A toy that names colours comes with a loose red disc, which a child from 18 months holds against the toy's sensor. The sensor's mouth is a ring 17.4 mm across outside and 15 mm inside, and it reads a spot of about 3.5 mm at its centre. The disc will be chewed, thrown and stepped on, may not enter a cylinder 31.7 mm across, and must show one even colour; 30,000 a year.

The colour has to survive chewing, so it is in the plastic: red ABS, moulded, with no paint to wear off.

At 45 mm the disc is well over the 31.7 mm cylinder and still fits a small hand. It is 5 mm thick, and its front edge is rounded by 4.4 mm, so almost the whole rim is soft to the mouth. The back is cored 1.8 mm deep inside a 2 mm rim, which saves plastic and limits sink marks on the front.

A band 10.5 mm wide and 1.2 mm deep crosses the front, and a 3.5 mm hole lies in it, 17 mm from the centre. The band has a price: the sensor's ring bridges it, so a centred reading is taken 1.2 mm beyond the mouth. That has to be tried with the sensor.

The model, in FreeCAD:

```python
"""Disc token."""

import math

import FreeCAD as App
import Part
from FreeCAD import Vector

WALL = 2
DRAFT = 0.6
TOKEN_D = 45
TOKEN_T, TOKEN_RECESS, TOKEN_HOLE_D = 5, 1.2, 3.5
BAND_W = 10.5
DISC_EDGE_R = 4.4

hole_at = Vector(0, 17, 0)

piece = Part.makeCylinder(TOKEN_D / 2, TOKEN_T)
top_edges = [e for e in piece.Edges if e.CenterOfMass.z > TOKEN_T - 0.01]
piece = piece.makeFillet(DISC_EDGE_R, top_edges)

recess = Part.makeBox(
    BAND_W, 2 * TOKEN_D, TOKEN_T, Vector(-BAND_W / 2, -TOKEN_D, TOKEN_T - TOKEN_RECESS)
)
piece = piece.cut(recess)

# cored back
core_h = TOKEN_T - TOKEN_RECESS - WALL
core = Part.makeCylinder(TOKEN_D / 2 - WALL, core_h)
core = core.cut(Part.makeCylinder(TOKEN_HOLE_D / 2 + 2.6, core_h, hole_at))
piece = piece.cut(core)

hole_top_r = TOKEN_HOLE_D / 2 + TOKEN_T * math.tan(math.radians(2 * DRAFT))
hole = Part.makeCone(TOKEN_HOLE_D / 2, hole_top_r, TOKEN_T, hole_at)

result = piece.cut(hole).removeSplitter()
Part.show(result)
```
